A robot toy's left shoulder is a box in two halves; design the outer one. Positions: (x rearward, z up); d from the toy's middle. The halves meet at d 25.

- Inner half: 2.6 x 8 tapping screws at (205, 108), (215.5, 86), faces d 35; (183, 87), face d 30. Each face has a 5.8 mm socket, 1.2 deep.
- Torso spindle, upright at x 203, d 25: journal 13 mm below; toothed wheel 16.8 x 4 at z 72.1; shaft above, 11.5 mm at the wheel and 11.2 mm at its end, z 94. The box turns on it.
- Catch, 6.6 high, 7.4 wide, 10.6 long plus a 2.5 mm nose, with a 33 N spring, presses on the wheel from ahead. It must stay put while the box is open.
- Upper arm: 23.4 wide, 23.9 over the 13.2 mm collars round its eye, 20 high, 8.5 mm eye at (183, 87); swings from forward to up. A rubber ring on the inner half's side presses it outward.
- Dome: 24 mm, seat d 50.5, centre (191.5, 86.5), two 2.5 mm pegs 6.3 above and below.
- Neighbours end at x 169 and z 66.1. The one at x 169 is in the way only while the toy is a truck; the shoulder folds out clear of it before box or arm turns.
- 50,000 yearly.

The spindle lies in the joint plane, so each half can hold half of its bearings. The arm's pivot stands square to that plane, so it too draws straight from the mould. The material is ABS with 1.5 mm walls.

Ribs inside form half bores for the spindle below the wheel, above it and at its top, which keeps the box from rocking. The lower bore is 13.3 mm for the 13 mm journal.

For the arm, the box is open forward and upward, 12 mm deep from the joint plane. An 8 mm journal stands in the arm's eye, and one of the screws runs inside it. Crossed gussets stiffen its root, and their ends bear the arm's outer collar, which the rubber ring presses against them.

The catch lies in a cradle that reaches 7.5 mm past the joint plane. Catch and loaded spring stay in it while the inner half is put on.

Outside, a cone carries the dome. Its seat is 24.8 mm wide and 0.5 mm deep, with two peg holes.

The model, in FreeCAD:

```python
"""Housing outer left."""

import math

import FreeCAD as App
import Part
from FreeCAD import Vector

WALL = 2.0  # loaded ribs
THIN = 1.6  # the fork's back and the spring's seat
RIB = 1.2
FINE_DRAFT = 0.7  # deep polished shells, ribs and bosses
GAP = 0.3  # between shells that move
STOP_GAP = 0.1  # at a stop face
LINE_W, LINE_DEPTH = 0.6, 0.4  # panel lines
PILOT_D = 2.15
BOSS_D = 5.6
NEST = 1.2
LEAD_IN = 0.3
GATE_ROOM = 0.4  # for the stub of a gate
THRUST_GAP = 0.05
RING_SEAT_D = 13.2
JOURNAL_D = 8
JOURNAL_PLAY = 0.3
ARM_D = 25  # middle plane of shoulder and arm
LINK_X = 203
SHOULDER = (183, 87)
PEG_D = 2.5
GLUE_GAP = 0.2
SHOULDER_TEETH = 20
SHOULDER_TEETH_R = 8.4
TOOTH_FLANK = 28
DISC_W = 4
SHOULDER_JOURNAL_D = 13
SPINDLE_D = 11.5
SPINDLE_END = 94
CATCH_W, CATCH_H, CATCH_FLOOR, CATCH_TRAVEL, CATCH_PLAY = 7.4, 6.6, 1.6, 1, 0.15  # across the teeth and along them; it fits one way only
CATCH_NOSE_R = 0.9
CATCH_NOSE_L = 1.6
CATCH_NOSE_W = 3.8
CATCH_AHEAD, CRADLE_RISE = 0.3, 7.5  # without its wheel a catch stops that far ahead; its cradle rises that far past the spring's axis
SPRING_D = 4.6
SPRING_FREE = 13
SPRING_FITTED = 10
CATCH_L = CATCH_FLOOR + SPRING_FITTED - CATCH_TRAVEL
HOUSING_X0, HOUSING_Z0 = 170, 67
HOUSING = [(HOUSING_X0, HOUSING_Z0), (213, HOUSING_Z0), (223.5, 77), (223.5, 102.5), (213, 117.5), (193, 118), (180, 115.5), (HOUSING_X0, 110)]
HOUSING_BEVEL = [0.3, 2, 2.5, 4, 6, 6, 5, 0.3]  # by how much each edge is drawn in at the armour's face
HOUSING_WALL = 1.5
HOUSING_BEVEL_D = 40
HOUSING_FACE_D = 45
ARMOUR_D = 48.5
HOUSING_EDGE_R = 2.5
HOUSING_RECESS = [(160, 60), (210, 60), (215, 74), (215, 95, 3), (207, 102.5, 3), (186, 100.5, 1.5), (172, 104), (160, 104)]
ARMOUR_LINES = [[(185, 108), (188, 105), (200, 106), (203, 109.5)]]
ARMOUR_DIMPLE, HOUSING_STUD, HOUSING_STUD_D = (206, 106.5), (174.5, 100), 3.4
HOUSING_SCREWS, HOUSING_SCREW_D, SHOULDER_SCREW_D = [(205, 108), (215.5, 86)], 35, 30  # with the d of their joint faces
DOME = (191.5, 86.5)
CONE_R = 17
DOME_D = 51
DOME_R = 12
DOME_SEAT = DOME_D - 0.5
FORK_HALF = 12
ARM_HALF_H = 10
X, Y, Z = Vector(1, 0, 0), Vector(0, 1, 0), Vector(0, 0, 1)
SIDE = (X, Z, Vector(0, -1, 0))  # (x, z), along d
PLAN = (X, Vector(0, -1, 0), Z)  # (x, d), along z


def at(view, u, v, w):
    return view[0] * u + view[1] * v + view[2] * w


def box(u0, u1, v0, v1):
    return [(u0, v0), (u1, v0), (u1, v1), (u0, v1)]


def polar(centre, r, angle):
    return centre[0] + r * math.cos(math.radians(angle)), centre[1] + r * math.sin(math.radians(angle))


def both_v(half):
    """Half an outline and its mirror image in v."""
    return [*half, *[(u, -v) for u, v in reversed(half)]]


def slope(angle):
    return math.tan(math.radians(angle))


def inset(points, by):
    """The outline drawn in by one distance, or by one for each edge."""
    corners = [Vector(p[0], p[1], 0) for p in points]
    count = len(corners)
    by = by if isinstance(by, list) else [by] * count
    hand = math.copysign(1, sum(a.cross(b).z for a, b in zip(corners, corners[1:] + corners[:1])))
    inward = [Z.cross(b - a).normalize() * hand for a, b in zip(corners, corners[1:] + corners[:1])]
    result = []
    for k, point in enumerate(points):
        n0, n1, t0, t1 = inward[k - 1], inward[k], by[k - 1], by[k]
        turn = n0.cross(n1).z
        if abs(turn) < 1e-9:
            move = n1 * t1
        else:
            move = Vector(t0 * n1.y - t1 * n0.y, t1 * n0.x - t0 * n1.x, 0) * (1 / turn)
        radius = point[2] if len(point) > 2 else 0
        radius = radius and radius - (t0 + t1) / 2 * math.copysign(1, turn * hand)
        result.append((point[0] + move.x, point[1] + move.y, radius if radius > 0.3 else 0))
    return result


def sketch(view, points, w):
    """The edges of the closed outline, with its corners rounded, at depth w."""
    corners = [at(view, p[0], p[1], w) for p in points]
    turns = []
    for k, (corner, point) in enumerate(zip(corners, points)):
        radius = point[2] if len(point) > 2 else 0
        if not radius:
            turns.append((corner, None, corner))
            continue
        back = (corners[k - 1] - corner).normalize()
        on = (corners[(k + 1) % len(corners)] - corner).normalize()
        half = back.getAngle(on) / 2
        leg = radius / math.tan(half)
        crown = corner + (back + on).normalize() * (radius / math.sin(half) - radius)
        turns.append((corner + back * leg, crown, corner + on * leg))
    edges = []
    for (start, crown, end), following in zip(turns, turns[1:] + turns[:1]):
        if crown is not None:
            edges.append(Part.Arc(start, crown, end).toShape())
        if (following[0] - end).Length > 1e-6:
            edges.append(Part.LineSegment(end, following[0]).toShape())
    return edges


def flank(low, high):
    """The drafted face between an edge of an outline and the same edge drawn in."""
    a, b = low.valueAt(low.FirstParameter), low.valueAt(low.LastParameter)
    c, d = high.valueAt(high.LastParameter), high.valueAt(high.FirstParameter)
    if isinstance(low.Curve, Part.Circle):
        angle = math.degrees(low.LastParameter - low.FirstParameter)
        return Part.LineSegment(a, d).toShape().revolve(low.Curve.Center, low.Curve.Axis, angle)
    return Part.Face(Part.makePolygon([a, b, c, d, a]))


def block(view, points, start, end, taper=0.0):
    """The outline extruded from start to end, and drawn in by its draft on the way."""
    edges = sketch(view, points, start)
    face = Part.Face(Part.Wire(edges))
    if not taper:
        return face.extrude(view[2] * (end - start))
    drawn = sketch(view, inset(points, abs(end - start) * slope(taper)), end)
    flanks = [flank(low, high) for low, high in zip(edges, drawn)]
    return Part.Solid(Part.Shell([face, Part.Face(Part.Wire(drawn)), *flanks]))


def rod(view, centre, diameter, start, end, taper=0.0):
    """A round of that diameter at start, which widens by its draft toward end."""
    length = abs(end - start)
    base, way = at(view, centre[0], centre[1], start), view[2] * math.copysign(1, end - start)
    if not taper:
        return Part.makeCylinder(diameter / 2, length, base, way)
    return Part.makeCone(diameter / 2, diameter / 2 + length * slope(taper), length, base, way)


def stroke(line, width=LINE_W):
    """The outline of a line of that width."""
    points = [Vector(p[0], p[1], 0) for p in line]
    normals = [Z.cross(b - a).normalize() for a, b in zip(points, points[1:])]
    mitres = [(a + b) * (width / 2 / (1 + a.dot(b))) for a, b in zip(normals[:1] + normals, normals + normals[-1:])]
    rim = [p + m for p, m in zip(points, mitres)] + [p - m for p, m in zip(points[::-1], mitres[::-1])]
    return [(p.x, p.y) for p in rim]


def join(shape, pieces):
    return shape.fuse(pieces).removeSplitter()


def boss(view, centres, diameter, tip, root, taper=FINE_DRAFT):
    return [rod(view, c, diameter, tip, root, taper) for c in centres]


def hole(view, centres, diameter, floor, mouth, taper=0.0):
    return boss(view, centres, diameter, floor, mouth, taper)


def peg(view, centres, diameter, tip, root, taper=0.0):
    """A boss with a lead-in at its tip."""
    shank = tip + math.copysign(LEAD_IN, root - tip)
    return boss(view, centres, diameter - 2 * LEAD_IN, tip, shank, 45) + boss(view, centres, diameter, shank, root, taper)


def screw_boss(shape, view, centres, face, root, diameter=BOSS_D):
    """Bosses from a wall to the joint face; their tips nest in the tubes of the other half."""
    way = math.copysign(1, root - face)
    shape = join(shape, boss(view, centres, diameter, face, root))
    shape = join(shape, peg(view, centres, BOSS_D, face - way * NEST, face))
    return shape.cut(hole(view, centres, PILOT_D, face - way * NEST, root - way * 0.3, -FINE_DRAFT))


def tooth_root(teeth, radius):
    u, v = polar((0, 0), radius, 180 / teeth)
    return u - v * slope(TOOTH_FLANK)


def catch_reach(root, flank=TOOTH_FLANK):
    """How far from a wheel's axis the catch's nose sits in a notch."""
    return root + CATCH_NOSE_R / math.cos(math.radians(flank))


SHOULDER_CATCH = catch_reach(tooth_root(SHOULDER_TEETH, SHOULDER_TEETH_R))
SHOULDER_DISC_Z = HOUSING_Z0 + HOUSING_WALL + GAP + CATCH_H / 2
SPRING_START = CATCH_NOSE_L + CATCH_FLOOR  # this and the next four lie behind the nose
SPRING_SEAT = SPRING_START + SPRING_FITTED
CATCH_STOP = CATCH_NOSE_L - CATCH_AHEAD
RAMP_TOP = SPRING_START + SPRING_FREE
CRADLE_XS = (CATCH_STOP - RIB, RAMP_TOP + RIB)


def cradle(across, deep, root, wall=RIB):
    """Guides a catch, and keeps it and its loaded spring in one half while the other is put on.

    The spring is pressed down the ramp, and then bears on its seat with the whole end coil.
    """
    half, bed, top = (across + CATCH_PLAY) / 2, (deep + CATCH_PLAY) / 2, -CRADLE_RISE
    seat, seat_top, nose = SPRING_SEAT + THRUST_GAP, -SPRING_D / 2 - 0.2, CATCH_NOSE_W / 2 + GAP
    guide = block(PLAN, box(CRADLE_XS[0], seat + WALL, -half - wall, half + wall), top, root, -0.5)
    channel = both_v([(CATCH_STOP, half - CATCH_L * slope(0.5)), (RAMP_TOP, half + (RAMP_TOP - CATCH_STOP - CATCH_L) * slope(0.5))])
    guide = guide.cut(block(PLAN, inset(channel, (root - bed) * slope(0.5)), root, top, -0.5))
    guide = guide.cut(block(PLAN, box(CRADLE_XS[0] - 1, CATCH_STOP + 1, -nose, nose), bed, top, -0.5))
    guide = join(guide, [block(PLAN, box(seat, seat + THIN, -half - 0.5, half + 0.5), seat_top, root, -0.5)])
    ramp = [(seat, root), (seat, seat_top), (RAMP_TOP, top), (RAMP_TOP + 3, top), (RAMP_TOP + 3, root)]
    ramp = block(SIDE, ramp, -2, 2).common(block(PLAN, box(seat + 0.2, CRADLE_XS[1], -0.9, 0.9), top, root, -0.5))
    guide = join(guide, [ramp])
    return join(guide, [block(PLAN, box(CATCH_STOP - 0.5, seat + 0.5, -RIB / 2, RIB / 2), bed, root, -0.5)])


def housing_outer_body(depth=0.0):
    bevel_d = HOUSING_BEVEL_D - depth / 3
    profile = inset(HOUSING, depth)
    housing = block(SIDE, profile, ARM_D, bevel_d, FINE_DRAFT)
    profile = inset(profile, (bevel_d - ARM_D) * slope(FINE_DRAFT))
    face = inset(profile, [b * (1 - depth / 14) for b in HOUSING_BEVEL])
    bevel = Part.makeLoft([Part.Wire(sketch(SIDE, profile, bevel_d)), Part.Wire(sketch(SIDE, face, ARMOUR_D - depth))], True, True)
    housing = join(housing, [bevel])
    if not depth:
        edges = [e for e in housing.Edges if e.CenterOfMass.y < -ARM_D - 1 and e.CenterOfMass.x > HOUSING_X0 + 3]
        housing = housing.makeFillet(HOUSING_EDGE_R, edges)
    housing = housing.cut(block(SIDE, inset(HOUSING_RECESS, -depth), ARMOUR_D + 1, HOUSING_FACE_D - depth, 8))
    cone = math.degrees(math.atan2(CONE_R - DOME_R - 1, DOME_D - HOUSING_FACE_D))
    dome = rod(SIDE, DOME, 2 * (DOME_R + 1 - depth / 3), DOME_SEAT - depth if depth else DOME_D, HOUSING_FACE_D - depth, cone)
    dome.rotate(at(SIDE, DOME[0], DOME[1], 0), Y, -80)  # its seam lies in the fork's back
    return join(housing, [dome])


def housing_outer_skin():
    skin = housing_outer_body()
    skin = skin.cut([block(SIDE, stroke(line), ARMOUR_D, ARMOUR_D - LINE_DEPTH) for line in ARMOUR_LINES])
    skin = join(skin, boss(SIDE, [HOUSING_STUD], HOUSING_STUD_D, HOUSING_FACE_D + 0.8, HOUSING_FACE_D - 0.2, 10))
    skin = skin.cut(hole(SIDE, [ARMOUR_DIMPLE], 2, ARMOUR_D - 0.6, ARMOUR_D + 1))
    return skin.cut(hole(SIDE, [DOME], 2 * (DOME_R + GATE_ROOM), DOME_SEAT, DOME_D + 1))  # the dome's seat clears its gate's stub


def housing_ribs(root):
    """What the two halves share inside: the fork's back and the three bearings of the spindle."""
    fork = SHOULDER[0] + ARM_HALF_H + STOP_GAP + 0.15
    outlines = [
        box(fork, fork + THIN, SPINDLE_END - WALL, 119),
        box(fork + 0.5, HOUSING[2][0] - 1, SPINDLE_END - WALL - 0.3, SPINDLE_END - 0.5),
    ]
    for z0, z1 in ((HOUSING_Z0 + 1, SHOULDER_DISC_Z - DISC_W / 2 - GAP), (SHOULDER_DISC_Z + DISC_W / 2 + GAP, SHOULDER[1] - ARM_HALF_H - 0.5)):
        outlines.append(box(LINK_X - 9.5, LINK_X + 9.5, z0, z1))
    return [block(SIDE, points, ARM_D, root, -0.5) for points in outlines]


def shoulder_cradle():
    return cradle(CATCH_H, CATCH_W, DOME_D - ARM_D, 1).transformed(shoulder_catch().toMatrix())


def housing_opening():
    fork = box(HOUSING_X0 - 5, SHOULDER[0] + ARM_HALF_H + STOP_GAP + 0.1, SHOULDER[1] - ARM_HALF_H - STOP_GAP - 0.1, 130)
    return block(SIDE, fork, ARM_D, ARM_D + FORK_HALF, 0.5)


def housing_half(skin, room, root):
    ribs = join(shoulder_cradle(), housing_ribs(root))
    ribs = screw_boss(ribs, SIDE, HOUSING_SCREWS, HOUSING_SCREW_D, root)
    for angle in (0, 90):  # gussets of the arm's journal; their ends are its thrust face
        gusset = stroke([polar(SHOULDER, s * RING_SEAT_D / 2, angle) for s in (-1, 1)], RIB)
        ribs = join(ribs, [block(SIDE, gusset, ARM_D + FORK_HALF, root, -0.5)])
    half = skin.cut(room.cut(ribs)).removeSplitter()
    half = half.cut(housing_opening())
    half = half.cut(hole(PLAN, [(LINK_X, ARM_D)], SHOULDER_JOURNAL_D + JOURNAL_PLAY, HOUSING_Z0 - 1, SHOULDER_DISC_Z))
    half = half.cut(hole(PLAN, [(LINK_X, ARM_D)], SPINDLE_D - 0.35 + JOURNAL_PLAY, SPINDLE_END, SHOULDER_DISC_Z, 0.5))
    return half.removeSplitter()


DOME_PEGS = [(DOME[0], DOME[1] + s * 6.3) for s in (-1, 1)]


def make_housing_outer_left():
    half = housing_half(housing_outer_skin(), housing_outer_body(HOUSING_WALL), DOME_D)
    half = join(half, [shoulder_cradle().common(block(SIDE, box(160, 220, 60, 90), 0, ARM_D))])
    half = screw_boss(half, SIDE, [SHOULDER], SHOULDER_SCREW_D, DOME_SEAT - HOUSING_WALL + 0.2, JOURNAL_D)
    half = half.cut(hole(SIDE, DOME_PEGS, PEG_D + GLUE_GAP, DOME_SEAT - HOUSING_WALL - 0.1, DOME_D))
    return half.removeSplitter()


LEFT = -1


def outward(side, centre, d, turn=0):
    """A piece at (x, z) and d on that side, its z pointing away from the middle; turn takes its x toward the truck's z."""
    return App.Placement(Vector(centre[0], side * d, centre[1]), App.Rotation(X, -90 * side) * App.Rotation(Z, -side * turn))


def shoulder_catch(side=LEFT):
    return outward(side, (LINK_X - SHOULDER_CATCH, SHOULDER_DISC_Z), ARM_D, 180)


result = make_housing_outer_left()
Part.show(result)
```
